On a small quadcopter, students replace folding propellers in the field. This piece joins the anticlockwise propeller to its motor. Datum: the motor's top face on the axis, in mm.
- Motor: 16 seat, two M2 threads at (0, ±6). The 2 mm shaft stands 1.2 above the seat and centres the piece.
- Propeller: a 20 x 7.4 saddle, 1.8 thick, bore 5.1. Two dogs below it, 1.6 across and 1.3 long, at (5.8, 2.3) and (-5.8, -2.3).
- Blades: pivots 6.3 from the axis, necks 6 wide, in a 2.7 high gap above the saddle. They need a stop when folded.
- A strap closes the gap. One countersunk M2 x 6 screw through its 1.8 thickness holds the propeller.
- A clockwise propeller, with dogs at (3.9, 2.3) and (-3.9, -2.3), must not seat.
- Load: 0.036 N m, 3 N of lift, up to 10,500 rpm. Quantity: 40 a year.

The propeller screw is undone again and again, so its thread should be in metal. I mill the hub from 6061-T6 and anodise it; 40 a year need no tooling.

An 18 mm flange, 1.8 mm thick, lies on the motor under two countersunk screws whose heads end flush beside the saddle. A 5 mm post rises 4.5 mm from it, exactly the saddle and blade gap together, so the strap lands on its end. The post centres the saddle and stops the blade necks about 119° from open. Its bore is reamed to 2 mm at the bottom for the shaft and tapped M2 above, where the screw gets 4.2 mm of thread.

Two 1.7 mm holes take the dogs. They sit 6.24 mm from the axis, so peak torque puts 0.036/(2 x 0.00624) = 2.9 N on each. Clockwise dogs sit at 4.53 mm. The 1.71 mm difference is more than the two radii together, so they never enter a hole and the propeller stands 1.3 mm high.

The model, in CadQuery:

```python
"""Rotor hub CCW."""

import cadquery as cq

SIDES = (-1, 1)
LEAD_IN = 0.3
M2 = 2
M2_CLEAR = 2.4
M2_SINK = 4.5  # ISO 10642 head
HUB_HOLES = [(0, -6), (0, 6)]
FLANGE_D, FLANGE_T = 18, 1.8
SADDLE_TOP = 3.6
HUB_POST_D, HUB_PLAY = 5, 0.1
DOGS = {sense: [(side * x, side * 2.3) for side in SIDES] for sense, x in ((-1, 3.9), (1, 5.8))}
DOG_D = 1.6
ROOT_T, END_PLAY = 2.4, 0.3
POST_TOP = SADDLE_TOP + ROOT_T + END_PLAY

sense = 1

hub = (
    cq.Workplane("XY")
    .circle(FLANGE_D / 2)
    .extrude(FLANGE_T)
    .faces(">Z")
    .workplane()
    .circle(HUB_POST_D / 2)
    .extrude(POST_TOP - FLANGE_T)
    .faces(">Z")
    .chamfer(LEAD_IN)
    .faces(">Z")
    .workplane()
    .hole(M2)  # tapped above, reamed below for the motor's shaft
)

hub = (
    hub.copyWorkplane(cq.Workplane("XY", origin=(0, 0, FLANGE_T)))
    .pushPoints(DOGS[sense])
    .hole(DOG_D + HUB_PLAY)
    .pushPoints(HUB_HOLES)
    .cskHole(M2_CLEAR, M2_SINK, 90)
)

result = hub
```
